- Holds a pair of spring-loaded pruning shears shut; the thumb swings it 85° between parked and locked.
- Datum: its pivot axis, on a lug of one handle. The lug is 3.95 mm thick, and spring washers take another 0.55 mm under it.
- Pivot pin: 3.1 mm through the upper side and the lug, stepping down to 2 mm at the lower side, where it is riveted fast.
- Catch on the other handle: 3.4 mm thick, with a 2 mm notch about 12.3 mm from the axis when locked. The handles pull there with 20 N.
- Parking stop: a wall under the lug, 3.2 mm beside the axis and leaning 4°. The latch must turn freely past it, then stop on it when it points back along the handle.
- Rain, sap, soil.
- 50,000 a year.

Pulling on both sides of the catch avoids twist, so the latch is a U-shaped stirrup that straddles lug and catch. It is stamped from 0.8 mm stainless 304 strip, which needs no plating, and folded with an inside radius of one thickness.

The arms are 4.5 mm apart: 3.95 mm of lug plus 0.55 mm for the washers. That leaves 0.55 mm on each side of the catch. The fold's outer face is 12.6 mm from the axis, which puts the strip in the notch. Each arm carries 10 N on 2 × 0.8 mm, only 6 MPa.

The eyes are 6 mm across. Their round part, 3 mm in radius, turns clear of the wall; the slightly rounded corner 3.2 mm behind the axis runs against it and parks the latch.

The upper hole is 3.2 mm, for the pin. The lower is 2.1 mm, so that this arm rests on the pin's step and the distance between the arms stays fixed.

The part in CadQuery (millimetres):

```python
"""Latch."""

import cadquery as cq

LUG_T = 4.5
STRIP, LATCH_L, LATCH_W, EYE_D, EYE_L = 0.8, 12.6, 2, 6, 3.2
LATCH_H = LUG_T + 2 * STRIP
PIN_D = 3.1
TAIL_D = 2
EYE_PLAY = 0.1

# the fold round the lug
inside = (
    cq.Workplane("YZ")
    .rect(2 * (LATCH_L - STRIP), LUG_T)
    .extrude(EYE_D, both=True)
    .edges("|X")
    .fillet(STRIP)
)
fold = (
    cq.Workplane("YZ")
    .rect(2 * LATCH_L, LATCH_H)
    .extrude(EYE_D, both=True)
    .edges("|X")
    .fillet(2 * STRIP)
    .cut(inside)
)

# eye and stem
plan = (
    cq.Workplane("XY")
    .moveTo(EYE_D / 2, 0)
    .threePointArc((0, EYE_D / 2), (-EYE_D / 2, 0))
    .lineTo(-EYE_D / 2, -EYE_L)
    .lineTo(-LATCH_W / 2, -EYE_L)
    .lineTo(-LATCH_W / 2, -LATCH_L - 1)
    .lineTo(LATCH_W / 2, -LATCH_L - 1)
    .lineTo(LATCH_W / 2, -EYE_L)
    .lineTo(EYE_D / 2, -EYE_L)
    .close()
    .extrude(LATCH_H, both=True)
    .edges("|Z")
    .edges(cq.selectors.BoxSelector((-EYE_D, -EYE_D, -1), (EYE_D, -1, 1)))
    .fillet(STRIP / 2)
)

tail_hole = cq.Workplane("XY").circle((TAIL_D + EYE_PLAY) / 2).extrude(LATCH_H, both=True)
pin_hole = cq.Workplane("XY").circle((PIN_D + EYE_PLAY) / 2).extrude(LATCH_H)

result = fold.intersect(plan).cut(tail_hole).cut(pin_hole)
```
